In our hand plane the blade sits on an iron wedge, the frog, which slides on a flat seat in the body. I need the pin that clamps it down.

Take the seat as datum. The body has an 8 mm bore square to it, 12 mm deep. The frog has a slot 8.2 mm wide over the bore. The slot's upper face, which the pin pulls on, is 5 mm above the seat, at the bottom of a well 16 mm wide. An M6 screw with a 90° cone point comes in from the rear, parallel to the seat and 7 mm below it, aimed at the bore's axis. It pushes with about 800 N, and that push must become a downward pull.

Once dropped in, the pin can be reached and seen only from above, with a flat screwdriver. Workshops are damp. We need 3,000 a year, two per plane.

The pin has to turn a sideways push into a pull, so its side carries a 90° conical recess, 7 mm across. The recess is centred 6 mm below the seat, 1 mm higher than the screw. The cone therefore bears on the lower flank and drives the pin down. After friction on the 45° flank and in the bore, roughly half of the 800 N reaches the frog.

The shank is 7.9 mm in diameter and reaches 11 mm below the seat, which leaves 1 mm of bore for the stroke. The 12 mm head overlaps the slot by 1.9 mm on each side and is 3 mm thick.

The recess must face the screw, and nobody can see it in place. A screwdriver slot turns the pin, and a dimple in the head marks the recess's side.

Type 303 stainless turns easily and stands the damp. The recess is sunk from the side after turning.

The model, in FreeCAD:

```python
"""Draw pin. A screwdriver turns it until the dimple, and so the recess, faces the locking screw.

z = 0 is the underside of the head, 5 mm above the seat.
"""

import FreeCAD as App
import Part
from FreeCAD import Vector

SLOT_W = 1.2
SLOT_DEPTH = 1.6
IRON_SCREW_HEAD_D = 16
DRAW_D = 8
DRAW_L = 11
WELL_FLOOR = 5
LOCK_Z = -7
CONE_D = 7
CONE_OFFSET = 1  # the stroke that is left to a clamped draw pin
DIMPLE_AT, DIMPLE_D = 3.3, 2  # marks the side of the recess on the draw pin's head


def turned(corners):
    """A (radius, z) outline, revolved about z."""
    points = [Vector(r, 0, z) for r, z in corners]
    outline = Part.makePolygon(points + points[:1])
    return Part.Face(outline).revolve(Vector(0, 0, 0), Vector(0, 0, 1), 360)


def drilled(d, depth):
    return turned([(0, 2), (d / 2, 2), (d / 2, -depth), (0, -depth - 0.3 * d)])


def slotted(profile):
    """A turned piece with a screwdriver slot in its top."""
    slot = Part.makeBox(SLOT_W, 2 * IRON_SCREW_HEAD_D, 2 * SLOT_DEPTH,
                        Vector(-SLOT_W / 2, -IRON_SCREW_HEAD_D, profile[-1][1] - SLOT_DEPTH))
    return turned(profile).cut(slot)


DRAW_R = DRAW_D / 2 - 0.05
DRAW_PIN = [(0, -DRAW_L - WELL_FLOOR), (DRAW_R - 0.5, -DRAW_L - WELL_FLOOR), (DRAW_R, 0.5 - DRAW_L - WELL_FLOOR), (DRAW_R, 0), (6, 0), (6, 2.5),
            (5.5, 3), (0, 3)]
DIMPLE = Vector(DIMPLE_AT, 0, DRAW_PIN[-1][1])

# CONE_D wide at the pin's side, and on outwards to twice that
recess = Part.makeCone(0, CONE_D, CONE_D,
                       Vector(DRAW_R - CONE_D / 2, 0, LOCK_Z + CONE_OFFSET - WELL_FLOOR), Vector(1, 0, 0))

result = (
    slotted(DRAW_PIN)
    .cut(drilled(DIMPLE_D, DIMPLE_D / 4).translated(DIMPLE))
    .cut(recess)
)
Part.show(result)
```
